Please design the part that clamps the outer rings of a ball screw's thrust bearings in their housing. The two bearings are a matched pair, 4 × 13 × 5 mm each, and closing their outer rings sets a 30 N preload. The screw adds up to 280 N.

Take the outer bearing's face as z = 0, with z toward the motor. The housing has an M16 × 1 thread from there to z = 4.5, and an 18 mm chamber beyond it for access. The bearing's inner ring is 6.9 mm across and its outer ring starts at 7.3. Through the middle runs a 6.5 mm spacer up to z = 4, followed by an M4 nut, 7 mm across flats. These turn with the screw at up to 2,400 rpm, and must come out without disturbing the preload. We use 20 a year.

The part must press only on the outer ring and leave the spinning parts free. A threaded ring does both. It is 4 mm long, so it stays inside the housing's thread.

The bore is 9 mm. The M4 nut measures 8.1 mm over its corners, so it passes through and can be removed while the ring stays tight. The ring bears on the bearing between 9 and 13 mm diameter, which is 66 mm² without the wrench's holes; 310 N gives 4.7 MPa.

The thread takes up the whole outside, so two 1.5 mm holes on a 12 mm circle take a pin wrench, which reaches them through the chamber. Chamfers of 0.7 mm at both ends start the fine thread. It is turned from stainless 303 in one clamping, so that face and thread run true and the bearings close squarely.

The model, in build123d:

```python
"""Ring nut."""

from functools import cache
from build123d import *

UP = (0, 0, 1)
SIDES = (-1, 1)
RING_THREAD = 16
RING_L = 4
RING_BORE = 9
RING_PINS = 6


def at(point, out=UP):
    """A place on a face whose normal is out."""
    return Location(Plane(point, z_dir=out))


def drill(points, out, d, depth):
    with Locations(*[at(p, out) for p in points]):
        Cylinder(d / 2, depth, align=(Align.CENTER, Align.CENTER, Align.MAX), mode=Mode.SUBTRACT)


def outline(points, plane=Plane.XY):
    with BuildSketch(plane) as sketch:
        with BuildLine():
            Polyline(*points, close=True)
        make_face()
    return sketch.sketch


def turned(points):
    """Revolves a half section (radius, z) about z."""
    revolve(outline(points, Plane.XZ), Axis.Z)


@cache
def make_ring_nut():
    with BuildPart() as nut:
        r = RING_THREAD / 2
        turned([(RING_BORE / 2, 0), (r - 0.7, 0), (r, 0.7), (r, RING_L - 0.7), (r - 0.7, RING_L), (RING_BORE / 2, RING_L)])
        drill([(i * RING_PINS, 0, RING_L) for i in SIDES], UP, 1.5, RING_L)
    return nut.part


result = make_ring_nut()
```
